A crossed roller bearing at a motor's output has to be held in its seat against 300 N pulling the shaft outwards, and the gap round the shaft must keep out a 1 mm wire (IP40, dry rooms). With z = 0 at the output face, the bearing's outer ring, 100 mm across, has its front at z = 12 and stands 2 mm out of the end shield, whose 128 mm boss has eight M4 threads on a 110 mm circle; the shaft is 80 mm across, with an 88 mm collar from z = 9.5 to 11.5. The first 7 mm of the shaft must stay free for the customer's load, and 300 of these parts are needed a year.

The clamp has to press on the bearing and nothing else. A 100.1 mm recess, 1.6 mm deep, drops over the 2 mm of ring that stands proud. It centres the part and leaves 0.4 mm to the end shield, so the screws' whole force reaches the bearing.

Eight M4 at 2 N m give about 20 kN, so a 300 N pull cannot lift the ring. They pull at 55 mm radius, outside the bearing's 50 mm edge, and try to dish the part. I therefore use C45 steel, 6.6 mm thick. Countersunk heads lie below the front face at z = 7, which keeps the spigot free.

The bore closes to 80.6 mm in front of the shaft's collar, with gaps of 0.3 mm at the shaft and 0.5 mm around the collar. This labyrinth seals without rubbing. Recess, clamping face and labyrinth are turned in one chucking.

CAD program (build123d, mm):

```python
"""Outer clamp ring. Centres on the main bearing's outer ring and clamps it, and forms the labyrinth with the shaft's collar. z = 0 is its front face, which lies 7 mm behind the output face; the heights below are from the output face"""

import math
from build123d import *

CLEARANCE = {2.5: 2.9, 3: 3.4, 4: 4.5, 5: 5.5}
LEAD_IN = 0.5  # chamfer on the outer edge of the front face
EDGE = 0.3  # chamfer on holes and small edges
PILOT_PLAY = 0.1  # the recess is that much wider than the bearing
OUTPUT_D = 80
MAIN_OD = 100
MAIN_Z = 12
COLLAR_D = 88
COLLAR_Z = 9.5
MAZE_RADIAL, MAZE_AXIAL = 0.3, 0.5  # gaps of the labyrinth
CLAMP_GAP = 0.4  # left to the end shield, so that the ring bears on the bearing alone
OUTER_CLAMP_Z = 7
OUTER_CLAMP_PCD = 110
OUTER_CLAMP_SCREWS = 8
COUNTERSINK_D = 9.1
SHIELD_Z = 14
SHIELD_BOSS_D = 128


def polar(radius, angle):
    return radius * math.cos(math.radians(angle)), radius * math.sin(math.radians(angle))


def bolt_circle(pcd, count, start=0):
    return [polar(pcd / 2, start + 360 * i / count) for i in range(count)]


def chamfered(corners):
    """A closed half section of (diameter, z) or (diameter, z, chamfer) corners as plain (diameter, z) points."""
    points = []
    for i, (d, z, *size) in enumerate(corners):
        if not size:
            points.append((d, z))
            continue
        for other in (corners[i - 1], corners[(i + 1) % len(corners)]):
            share = size[0] / math.hypot((other[0] - d) / 2, other[1] - z)
            points.append((d + (other[0] - d) * share, z + (other[1] - z) * share))
    return points


def half_section(corners, base=0):
    """The sketch to revolve, lowered by the height at which the piece sits."""
    with BuildSketch(Plane.XZ) as section:
        Polygon(*[(d / 2, z - base) for d, z in chamfered(corners)], align=None)
    return section.sketch


def face_down(z):
    return Plane((0, 0, z), x_dir=(1, 0, 0), z_dir=(0, 0, -1))


def holes_on(plane, points):
    """Hole places on a level face, given as seen from above."""
    return Locations(*[Location(plane.shift_origin((x, y, plane.origin.Z))) for x, y in points])


OUTER_CLAMP_OUTSIDE = [(SHIELD_BOSS_D, OUTER_CLAMP_Z, LEAD_IN), (SHIELD_BOSS_D, SHIELD_Z - CLAMP_GAP, EDGE)]
OUTER_CLAMP_INSIDE = [(OUTPUT_D + 2 * MAZE_RADIAL, OUTER_CLAMP_Z, EDGE), (OUTPUT_D + 2 * MAZE_RADIAL, COLLAR_Z - MAZE_AXIAL, EDGE),
                      (COLLAR_D + 2 * MAZE_AXIAL, COLLAR_Z - MAZE_AXIAL), (COLLAR_D + 2 * MAZE_AXIAL, MAIN_Z, EDGE),
                      (MAIN_OD + PILOT_PLAY, MAIN_Z), (MAIN_OD + PILOT_PLAY, SHIELD_Z - CLAMP_GAP, EDGE)]
OUTER_CLAMP_HOLES = bolt_circle(OUTER_CLAMP_PCD, OUTER_CLAMP_SCREWS)

with BuildPart() as ring:
    revolve(half_section(OUTER_CLAMP_OUTSIDE + OUTER_CLAMP_INSIDE[::-1], OUTER_CLAMP_Z), Axis.Z)
    with holes_on(face_down(0), OUTER_CLAMP_HOLES):
        CounterSinkHole(CLEARANCE[4] / 2, COUNTERSINK_D / 2, counter_sink_angle=90)

result = ring.part
```
